Liquid spilled on an instrument's glass stage must not get under the metal plate that is screwed down over it. This seal lies between them. 3,000 a year.
- Plate: flat underside with straight sides and round ends, 152 mm long and 48 mm wide. Its middle is hollowed out to 19 mm either side of the centreline.
- Glass: flat, 2 mm below the plate once the screws are tight. Inside the plate's outline it has several holes; the largest is 41 mm across and concentric with one round end.
- The seal must surround all the holes and not show outside the plate.
- Three screws hold the plate, so the seal may push back only lightly.
- Water, ethanol and dilute bleach; 15 to 35 °C.
- It is laid in place by hand before the plate goes on.

A soft seal suits a plate held by only three screws, because a stiff one would lift it between them. I use closed-cell foam, which doesn't soak up a spill. It is 3 mm thick and closes to 2 mm, a squeeze of 1/3 = 33%. That leaves some in hand where the gap is slightly larger.

The shape is a single closed ring, cut flat with a steel-rule die. It follows the plate's outline 0.3 mm inside the edge, so a small error in laying it doesn't show.

The ring is 3.5 mm wide. Along the sides its inner edge lies 20.2 mm from the centreline, outside the plate's hollow at 19 mm, so its whole width is pressed. At the large hole the glass begins at 20.5 mm radius and the ring ends at 23.7 mm, which leaves 3.2 mm of sealing width.

The model, in build123d:

```python
"""Gasket."""

from build123d import *

PLATE_W = 48
PLATE_L = 152
GASKET_T = 3
GASKET_OUT = 0.3
GASKET_IN = 3.8


def plate_outline(inset):
    with BuildSketch() as outline, Locations((0, (PLATE_W - PLATE_L) / 2)):
        SlotOverall(PLATE_L - 2 * inset, PLATE_W - 2 * inset, rotation=90)
    return outline.sketch


with BuildPart() as gasket:
    with BuildSketch():
        add(plate_outline(GASKET_OUT))
        add(plate_outline(GASKET_IN), mode=Mode.SUBTRACT)
    extrude(amount=GASKET_T)

result = gasket.part
```
